Design the roof of a racing quadcopter's body, which also carries the battery. The datum is the body's centre, x toward the tail. It rests on M3-threaded posts at x = −71, −37 and 26.5 (y = ±12.5) and x = 61 (y = ±10.5). The pack, 74 x 37 x 42 mm and 212 g, lies above from x = −35 to 39 on a 3 mm thick rubber pad, which is stuck to the roof from x = −31 to 22, and is held by a 20 mm wide strap that passes under the roof at x = 2. Under the front a 19 mm wide camera pivots at x = −63.5 and looks up to 41° above level. Two 4 mm power leads, 7.2 mm apart, drop through at x = 53.5, and a hot video transmitter lies below x = 43.5. The side covers lean on the roof's edges between x = −14.5 and 10.5. A 0.15 kg action camera may ride at x = −51. The roof must stay between x = −75 and 65. The year's run is 300.

The roof has to hold the pack through crashes and still be open in several places, so it is 2 mm aluminium 7075-T6, milled and black anodised.

Strap slots of 22 x 3 mm sit at y = ±19.25, just outside the pack's 18.5 mm half width. The plate widens there so that 2.5 mm of metal remains outside each slot.

The posts at x = 26.5 are right under the pack's cells and past the end of the pad, where a crash could press a cell onto a raised head, so their holes are countersunk. The other six take plain heads. Those at x = −37 reach 0.85 mm under the pack, but they are 1.65 mm high and the pad lifts the pack by 3 mm.

A notch 17 mm wide runs from the front edge back to x = −67 and gives the tilted lens its view. Another, 13 mm wide, runs from the rear edge to x = 49 and lets the power leads down. A window from x = 32 to 43 vents the transmitter. Two more under the pack save weight.

Square edges could cut the tight strap, and the leads, with only 0.9 mm free on each side of their notch, could chafe through on them and short the pack. So both faces' edges are rounded by 0.5 mm at the strap slots and, since the notch runs smoothly into the outline, all round the plate, before it is anodised. Between the rounds 1 mm of the edge stays flat for the side covers to lean on.

Three slots round x = −51 can take ties for the action camera, which must leave the lens notch clear.

The part in CadQuery (millimetres):

```python
"""Top plate."""

import cadquery as cq

PLATE_T = 2
EDGE_R = 0.5  # on both faces, spares the strap and the power leads
SIDES = (-1, 1)
M3_CLEAR = 3.2
SINK_D = 6.8  # ISO 10642 M3, under the battery
NOSE_X = -75
NOSE_END_X = -33
PLATE_END_X = 65
BODY_HALF, BULGE_HALF = 16.5, 24.5
BULGE_X, WAIST_X = (-20.5, 16.5), 27
FRONT_POST, NOSE_POST, REAR_POST = (-71, 12.5), (-37, 12.5), (61, 10.5)
MID_POST = (26.5, 12.5)
ROOF_REAR_HALF = 15.5
WINDOW_W, WINDOW_CORNER = 16, 3  # the windows save weight and let air through
PAD_WINDOWS = [(-26, -10), (-4, 16)]
VENT_WINDOW = (32, 43)
LENS_NOTCH, LEAD_NOTCH = (-67, 8.5), (49, 6.5)  # x and half width
ROOF_SLOT_X, ROOF_SLOT_W, ROOF_SLOT_PITCH, ROOF_SLOT_L = -51, 3.5, 8, (20, 23)  # outer and middle length
ROOF_RECESS = (23.3, 5)  # half width between the bulge's corners, run-in
PACK_W = 37
STRAP_X = 2
STRAP_T = 1.5
STRAP_SLOT = (22, 3)


def pairs(*places):
    return [(x, side * y) for x, y in places for side in SIDES]


def both_sides(half):
    """The corners of one side, followed by their mirror image."""
    return [*half, *[(x, -y, r) for x, y, r in reversed(half) if y]]


def outline(corners):
    """A plate with straight sides through corners (x, y, radius)."""
    shape = cq.Workplane("XY").polyline([c[:2] for c in corners]).close().extrude(PLATE_T)
    for x, y, radius in corners:
        if radius:
            corner = cq.selectors.NearestToPointSelector((x, y, PLATE_T / 2))
            shape = shape.edges("|Z").edges(corner).fillet(radius)
    return shape


def window(start, end):
    """The cutter for a window on the x axis."""
    return (
        cq.Workplane("XY", origin=((start + end) / 2, 0, 0))
        .box(end - start, WINDOW_W, PLATE_T, centered=(True, True, False))
        .edges("|Z")
        .fillet(WINDOW_CORNER)
    )


recess, run = ROOF_RECESS
half = [(*LENS_NOTCH, 2), (NOSE_X, LENS_NOTCH[1], 3), (NOSE_X, BODY_HALF, 4), (NOSE_END_X, BODY_HALF, 3), (BULGE_X[0], BULGE_HALF, 2),
        (BULGE_X[0] + run, recess, 4), (BULGE_X[1] - run, recess, 4), (BULGE_X[1], BULGE_HALF, 2), (WAIST_X, BODY_HALF, 3),
        (PLATE_END_X, ROOF_REAR_HALF, 4), (PLATE_END_X, LEAD_NOTCH[1], 3), (*LEAD_NOTCH, 3)]

strap_slots = (  # for a 20 mm strap
    cq.Workplane("XY")
    .pushPoints(pairs((STRAP_X, (PACK_W + STRAP_T) / 2)))
    .slot2D(*STRAP_SLOT)
    .extrude(PLATE_T)
)
plate = outline(both_sides(half)).cut(strap_slots)
plate = plate.faces("<Z or >Z").edges().fillet(EDGE_R)  # the outline with its lead notch, and the strap's slots

# openings whose edges stay square
roof_slots = (
    cq.Workplane("XY")
    .pushPoints(pairs((ROOF_SLOT_X, ROOF_SLOT_PITCH)))
    .slot2D(ROOF_SLOT_L[0], ROOF_SLOT_W)
    .extrude(PLATE_T)
)
middle_slot = cq.Workplane("XY").center(ROOF_SLOT_X, 0).slot2D(ROOF_SLOT_L[1], ROOF_SLOT_W).extrude(PLATE_T)
plate = plate.cut(roof_slots).cut(middle_slot)
for start, end in [*PAD_WINDOWS, VENT_WINDOW]:
    plate = plate.cut(window(start, end))

plate = (
    plate.faces(">Z")
    .workplane(origin=(0, 0, PLATE_T))
    .pushPoints(pairs(FRONT_POST, NOSE_POST, REAR_POST))
    .hole(M3_CLEAR)
)
plate = (
    plate.faces(">Z")
    .workplane(origin=(0, 0, PLATE_T))
    .pushPoints(pairs(MID_POST))
    .cskHole(M3_CLEAR, SINK_D, 90)
)

result = plate
```
